The lower of two lugs that hold an arm's upright shoulder hinge on a carriage. Measure from the hinge axis and from the lug's upper face.

- Carriage: a flat steel face 31 mm behind the axis, 94 mm wide at this end. The lug's underside is level with the carriage's end, 10 mm below the datum.
- Pin: 20 mm, ending 5.5 mm below the datum. A washer of 30 x 4 mm under it must not stand below the carriage.
- Bearing: its inner ring, 27 mm outside, rests 1.5 mm above the datum. The 50 mm barrel around it turns and must not rub.
- Load: 2.7 kN level, in any direction, 480 N down through the inner ring, and up to 740 N up through the washer.
- 60 needed yearly.

The lug carries the bearing's inner ring and nothing that turns. I laser-cut it from S355 plate and weld it to the carriage. It is bored in line with the upper lug only afterwards, so the long pin goes through both.

A round land, 27 mm across and 1.5 mm high, is left by milling round it. It lifts the barrel clear of the plate. Its rim is chamfered by 1 mm, so it touches only the inner ring.

Below, a recess of 31 mm, 4 mm deep, hides the washer. That leaves 7.5 mm of bore. The pin ends 0.5 mm short of the washer, and the lead-ins of bore and pin take 0.5 mm each, so 2.7 kN presses the other 6 mm with about 23 MPa, which is little for S355.

The outline starts at the carriage's full 94 mm, for a long weld, and runs in straight flanks to a nose of 25 mm radius, flush with the barrel.

The model, in CadQuery:

```python
"""Shoulder lug, drawn upside down: z = 0 is its upper face and z runs down; x runs from the hinge axis toward the carriage."""

import math
import cadquery as cq

LEAD = 0.5  # lead-in chamfer of seats, pins and spigots
SHOULDER_X = -90
RAIL_SEAT = 1
BLOCK_H = 48
CARRIAGE_T = 12
CARRIAGE_END_W = 94
CARRIAGE_FACE = BLOCK_H + CARRIAGE_T  # the carriage's outer face, above the seat of the rail that guides it
CARRIAGE_X = RAIL_SEAT - CARRIAGE_FACE
LUG_T, LUG_BACK = 10, 6
LUG_REACH = CARRIAGE_X - SHOULDER_X
LINK_W = 50
BARREL_D = LINK_W
PIN_D = 20
BEARING_RING = 27
LAND_H, FORK_LEAD = 1.5, 1  # the chamfered land carries the inner ring
RECESS_D = 31
WASHER_T = 4

LUG_CORNER = (LUG_REACH - LUG_BACK, CARRIAGE_END_W / 2)
LUG_TOUCH = math.atan2(LUG_CORNER[1], LUG_CORNER[0]) + math.acos(BARREL_D / 2 / math.hypot(*LUG_CORNER))
LUG_NOSE = (BARREL_D / 2 * math.cos(LUG_TOUCH), BARREL_D / 2 * math.sin(LUG_TOUCH))


def lug_shape():
    return (
        cq.Workplane("XY")
        .moveTo(*LUG_NOSE)
        .lineTo(*LUG_CORNER)
        .lineTo(LUG_REACH, CARRIAGE_END_W / 2)
        .lineTo(LUG_REACH, -CARRIAGE_END_W / 2)
        .lineTo(LUG_CORNER[0], -LUG_CORNER[1])
        .lineTo(LUG_NOSE[0], -LUG_NOSE[1])
        .threePointArc((-BARREL_D / 2, 0), LUG_NOSE)
        .close()
    )


land = cq.Workplane("XY").circle(BEARING_RING / 2).extrude(-LAND_H).faces("<Z").edges().chamfer(FORK_LEAD)

plate = (
    lug_shape()
    .extrude(LUG_T)
    .union(land)
    .faces("<Z")
    .workplane(origin=(0, 0, 0))
    .cskHole(PIN_D, PIN_D + 2 * LEAD, 90)
    .faces(">Z")
    .workplane(origin=(0, 0, 0))
    .hole(RECESS_D, WASHER_T)
)

result = plate
```
